A drone's image processor gives off 1.2 W in a vented belly without a fan. Design what carries that heat into the air, which flows from front to back; 20,000 a year, as light as you can.

Datum: underside of the circuit board, z up, y forward. The processor hangs at (0, 12.5), 11 mm square and 1.2 mm high. Its thermal pad, 10 x 10 x 1 mm, works when squeezed to 0.8 mm. A radio module, 12 mm square and 1.7 mm high, hangs at (1, -2.5).

Three 1.7 x 6 mm screws with 3.2 mm heads fix your piece and the 1 mm board to posts above, at (±12.7, 21) and (-12.7, -10). Two thin aerial leads run under the board.

Room: x ±16.8, y from -15 forward, down to z -5.8. Two posts, 5.7 mm across, stand at (±13, 27).

The pad fixes the height: processor 1.2 plus pad 0.8 puts the top face 2 mm under the board. That clears the radio by 0.3 mm and leaves the aerial leads their gap. Three bosses, 5.3 mm across, rise to the board and hold this distance however hard the screws are driven.

The plate is 31.4 x 37 mm and 1.2 mm thick. Seven fins, 2 mm high at a pitch of 4.2 mm, run front to back with the air and add about three quarters to the underside's surface. The outer two stop short of the screws. Heads sink into pockets from below.

Across the pad the loss is 0.0008 / (3 x 0.0001) = 2.7 K/W, about 3 K for a pad of 3 W/mK. The rise to the air has to be measured in flight.

Aluminium keeps it near 5.5 g. Die casting in A380 gives fins, bosses and pockets in one shot, where milling would cut each piece from solid. The fins have 4° of draft.

CAD program (CadQuery, mm):

```python
"""Heat sink. The board's underside, the brief's z = 0, lies at z = 9 here; x and y are the brief's."""

import math
import cadquery as cq

HEAD_ROOM_D = 3.7
VIDEO_BOARD = dict(size=(-15.5, 15.5, -42, 24), z=9, t=1, screws=[(12.7, 21), (-12.7, 21), (-12.7, -10), (12.7, -39), (-12.7, -39)])
HEAT_PLATE, HEAT_PLATE_Z, HEAT_PLATE_T = (-15.7, 15.7, -13, 24), 5.8, 1.2
FINS_X, FIN_T, FIN_H = (-12.6, -8.4, -4.2, 0, 4.2, 8.4, 12.6), 1.2, 2


def tan(degrees):
    return math.tan(math.radians(degrees))


def rect(x0, x1, y0, y1, r):
    centre = ((x0 + x1) / 2, (y0 + y1) / 2)
    return cq.Sketch().push([centre]).rect(x1 - x0, y1 - y0).reset().vertices().fillet(r)


def cones(d, z0, z1, draft):
    """Round bosses or holes at the plate's screws, of diameter d at z0, narrowing down to z1 by the draft."""
    h = z0 - z1
    cone = cq.Solid.makeCone(d / 2, d / 2 - h * tan(draft), h, cq.Vector(0, 0, z0), cq.Vector(0, 0, -1))
    return cq.Workplane("XY").pushPoints(VIDEO_BOARD["screws"][:3]).eachpoint(lambda at: cone.moved(at))


top, board = HEAT_PLATE_Z + HEAT_PLATE_T, VIDEO_BOARD["z"]
seat = board - HEAT_PLATE_T
base = cq.Workplane("XY", origin=(0, 0, HEAT_PLATE_Z))

plate = base.placeSketch(rect(*HEAT_PLATE, 3)).extrude(HEAT_PLATE_T, taper=3)
for x in FINS_X:
    short = 6.5 if abs(x) == max(FINS_X) else 1  # the outer fins end before the screws
    fin = rect(x - FIN_T / 2 - 0.1, x + FIN_T / 2 + 0.1, HEAT_PLATE[2] + short, HEAT_PLATE[3] - short, 0.5)
    plate = plate.union(base.placeSketch(fin).extrude(-FIN_H, taper=4))

# the roots of the fins
plate = plate.edges(
    cq.selectors.BoxSelector(
        (-14, HEAT_PLATE[2] + 0.5, HEAT_PLATE_Z - 0.01),
        (14, HEAT_PLATE[3] - 0.5, HEAT_PLATE_Z + 0.01),
    )
).fillet(0.5)

plate = (
    plate.union(cones(5.3, board, top, -4))
    .cut(cones(HEAD_ROOM_D - 0.2, seat, HEAT_PLATE_Z, -4))
    .cut(cones(2.5, board, seat, 4))
)

result = plate
```
